- Joins a valve's stem to its gate: pushes the gate shut, lifts it and keeps the stem from turning.
- Datum: centre of the underside, z up, x along the pipe.
- Gate: a rubber-lined T-slot running along x, 68 mm wide and 14.5 high, with a throat 38 wide. The slot's head is 56 mm long.
- Stem: M24 × 1.5 foot, screwed in from above. Its 6 mm cross hole lies along x at z = 7, but can be up to half a turn out when the foot is flush.
- Valve wide open: the top, at z = 36, stops against an iron ring of 35 mm inside and 50 outside, and pushes an O-ring of 22.4 mm bore and 5.3 cord ahead of it.
- Loads: 20 kN down, 13 kN up, 73 Nm from the stem; 80 kN and 292 Nm in overload.
- Permanently in water; 3,000 a year.

Stainless 304 stands permanent water. Investment casting gives the T-shape and the pin's slot directly, leaving facing and tapping.

The head is 56 × 64 × 14 mm, which leaves 2 mm of float to each side so the gate can find its own seat. Lifting, it bears on 2 × 13 × 56 = 1,456 mm² of lining: 9 MPa at 13 kN.

The neck is 48 × 34 mm. Its long ends reach past the 35 mm opening above and form the stop, while its flat top carries the O-ring. A thread running the full 36 mm height takes the thrust.

A cross pin takes the torque. Backing the stem off by half a turn moves its hole 0.75 mm, so the pin's slot is 8 mm high for a 6 mm pin. It is only 6.4 mm wide, which keeps turning play small. In overload the pin carries up to 292/24 = 12 kN on each side, to be tested.

The part in CadQuery (millimetres):

```python
"""Wedge nut."""

import cadquery as cq

HEAD_L = 56
TEE_W, TEE_T, TEE_H, TEE_NECK, TEE_NECK_L = 64, 14, 36, 34, 48  # wedge nut, as long as the head
PIN_Z = 7
PIN_SLOT = (8, 6.4)  # high and wide: it takes the pin wherever within half a turn the stem's hole comes into line
FOOT_D = 24

tee = (
    cq.Workplane("XY")
    .rect(HEAD_L, TEE_W)
    .extrude(TEE_T)
    .edges("|Z")
    .fillet(5)
    .faces("|Z")
    .edges()
    .fillet(1.5)
)
neck = cq.Workplane("XY").slot2D(TEE_NECK_L, TEE_NECK).extrude(TEE_H)

# the root of the neck, on top of the tee
tee = (
    tee.union(neck)
    .edges(cq.selectors.BoxSelector((-20, -20, TEE_T - 1), (20, 20, TEE_T + 1)))
    .fillet(1.5)
)

pin_slot = (
    cq.Workplane("YZ")
    .center(0, PIN_Z)
    .slot2D(*PIN_SLOT, angle=90)
    .extrude(HEAD_L, both=True)
)

nut = tee.cut(pin_slot).faces(">Z").workplane(origin=(0, 0, 0)).hole(FOOT_D)

result = nut
```
